Inside a joint drive with a strain wave reducer, this piece lines up the output bearing, the fixed toothed ring and the motor flange. Heights count from the housing's inner floor.

- Bearing outer ring: 66 mm across, its top 2 mm below the floor, in a 66 mm bore. It must be clamped; its inner parts need a 60.5 mm opening.
- Toothed ring: 85 mm across, 7 mm thick, underside at 12 mm. Twelve M3 screws on a 76 mm circle pass through it into the floor.
- A flexible cup, 63 mm across, turns inside down to 3.2 mm.
- Motor flange: a 94 mm recess, 3 mm deep, with its bottom at 27 mm. Grease must not leak there; the seal is an 89 x 1.5 mm O-ring.
- Two 5 mm dowels stand 5 mm out of the floor on the same 76 mm circle, midway between screws.
- Torque: 180 N m for a moment.
- Room: 98 mm across. Six a year.

Three neighbours must share one axis, so their seats belong on one turned piece. I turn it from thick 6061 tube and drill the holes on the mill.

The nose is 65.97 mm across and enters the bearing's bore by 2 mm. The foot stays 0.2 mm off the floor, so the twelve screws clamp the bearing ring and not the floor. The toothed ring lies in an 85 mm bore, and the top fits the flange's recess at 93.97 mm.

Below the toothed ring the bore is 68 mm, which leaves 2.5 mm round the turning cup. The outside steps down to 90 and then 86 mm to save weight.

The dowels pass the torque: 180 N m over 76 mm is 2,370 N each, or about 125 MPa on the 5 x 3.8 mm of aluminium that they bear on between the chamfers. Their holes are 5.05 mm, since the nose alone centres the piece.

The O-ring's groove has its floor at 25.85 mm, 0.95 mm below the top face. With the 0.2 mm gap above that face, the 1.5 mm cord has 1.15 mm and is squeezed by 23%.

The top face lies at 26.8 mm, which leaves 0.2 mm to the recess's bottom. The flange must rest on the housing's rim at 24 mm; a top at 27 mm would touch the recess as well, and any excess height here would lift the flange off.

The part in OpenSCAD (millimetres):

```openscad
/* Spline carrier. Lines up output bearing, circular spline and motor flange, and clamps the bearing's outer ring; two dowels pass the torque to the housing.

Up is toward the motor. z = 0 is the flange's motor face, 31 mm above the housing's inner floor, which lies at z = -31. */

$fn = 96;
eps = 0.01;

LEAD_IN = 0.5;
CLEAR_M3 = 3.4;                     // ISO 273 medium
SLIP = 0.03;                        // comes off each pilot
DOWEL_HOLE = 5.05;                  // oversize reamer, where a pair of 5 mm dowels slides in: it takes up the scatter of their distance
DOWEL_DRILL = 4.8;
FLANGE_T = 7;
FLANGE_WEB = 4;
HOUSING_H = 30;
FLOOR_T = 6;
DRIVE_H = FLANGE_T + HOUSING_H;
SPLINE_D = 85;
SPLINE_T = 7;
SPLINE_BOLT_R = 38;
SPLINE_DEPTH = 12;
CARRIER_D = 94;
CARRIER_ROOM = 68;
CARRIER_WAIST = [86, 22];           // diameter, depth
CARRIER_NECK = [90, 9];
CARRIER_DOWEL_DEEP = 5;
SEAL_D = 89;
SEAL_GROOVE = 1.15;                 // from the bottom of the flange's recess to the groove's floor
BEARING_D = 66;
BEARING_DEPTH = 33;
OUTER_SHOULDER = 60.5;
NIP = 0.2;                          // stays open at the screws, so that they clamp each ring
TOP_GAP = 0.2;                      // stays open under the flange, so that it rests on the housing's rim

function polar(r, angle) = [r * cos(angle), r * sin(angle)];
function ring(r, count, first = 0) = [for (k = [0 : count - 1]) polar(r, first + 360 * k / count)];

SPLINE_BOLTS = ring(SPLINE_BOLT_R, 12, 15);
CARRIER_DOWELS = ring(SPLINE_BOLT_R, 2);

// Places on a face that looks up, toward the motor.
module outer(points, z = 0) {
    for (p = points) translate([p[0], p[1], z]) children();
}

// Places on a face that looks down, toward the bearing.
module inner(points, z = 0) {
    for (p = points) translate([p[0], p[1], z]) rotate([180, 0, 0]) children();
}

module drill(d, depth) {
    translate([0, 0, -depth]) cylinder(d = d, h = depth + eps);
}

// A fitting hole with its lead-in.
module bore(d, depth) {
    drill(d, depth);
    translate([0, 0, -LEAD_IN])
        cylinder(r1 = d / 2, r2 = d / 2 + LEAD_IN + eps, h = LEAD_IN + eps);
}

// Reamed to its depth, and drilled a little further.
module blind_dowel(d, drill_d, depth) {
    bore(d, depth);
    drill(drill_d, depth + 1);
}

function xy(p) = [p[0], p[1]];
function toward(at, other, distance) = at + (other - at) * distance / norm(other - at);

// The outline through corners [radius, z]; a third number chamfers that corner.
function chamfered(corners) = let (n = len(corners)) [
    for (i = [0 : n - 1])
        let (at = corners[i])
        if (len(at) == 2) at
        else each [
            for (other = [corners[(i + n - 1) % n], corners[(i + 1) % n]])
                toward(xy(at), xy(other), at[2])
        ]
];

SPLINE_SEAT = -SPLINE_DEPTH - SPLINE_T;
CARRIER_FOOT = FLOOR_T + NIP - DRIVE_H;
CARRIER_TOP = -FLANGE_WEB - TOP_GAP;
CARRIER = [
    [SPLINE_D / 2, CARRIER_TOP, LEAD_IN],
    [SPLINE_D / 2, SPLINE_SEAT],
    [CARRIER_ROOM / 2, SPLINE_SEAT],
    [CARRIER_ROOM / 2, CARRIER_FOOT + 2.3],
    [OUTER_SHOULDER / 2, CARRIER_FOOT + 2.3],
    [OUTER_SHOULDER / 2, -BEARING_DEPTH],
    [(BEARING_D - SLIP) / 2, -BEARING_DEPTH, LEAD_IN],
    [(BEARING_D - SLIP) / 2, CARRIER_FOOT],
    [CARRIER_WAIST[0] / 2, CARRIER_FOOT, LEAD_IN],
    [CARRIER_WAIST[0] / 2, -CARRIER_WAIST[1]],
    [CARRIER_NECK[0] / 2, -CARRIER_WAIST[1], LEAD_IN],
    [CARRIER_NECK[0] / 2, -CARRIER_NECK[1]],
    [(CARRIER_D - SLIP) / 2, -CARRIER_NECK[1], LEAD_IN],
    [(CARRIER_D - SLIP) / 2, -FLANGE_WEB - SEAL_GROOVE, 0.3],
    [SEAL_D / 2, -FLANGE_WEB - SEAL_GROOVE],
    [SEAL_D / 2, CARRIER_TOP]
];

module carrier() {
    difference() {
        rotate_extrude($fn = 360) polygon(chamfered(CARRIER));
        outer(SPLINE_BOLTS, SPLINE_SEAT)
            drill(CLEAR_M3, SPLINE_SEAT - CARRIER_FOOT + eps);
        inner(CARRIER_DOWELS, CARRIER_FOOT)
            blind_dowel(DOWEL_HOLE, DOWEL_DRILL, CARRIER_DOWEL_DEEP + 0.5);
    }
}

carrier();
```
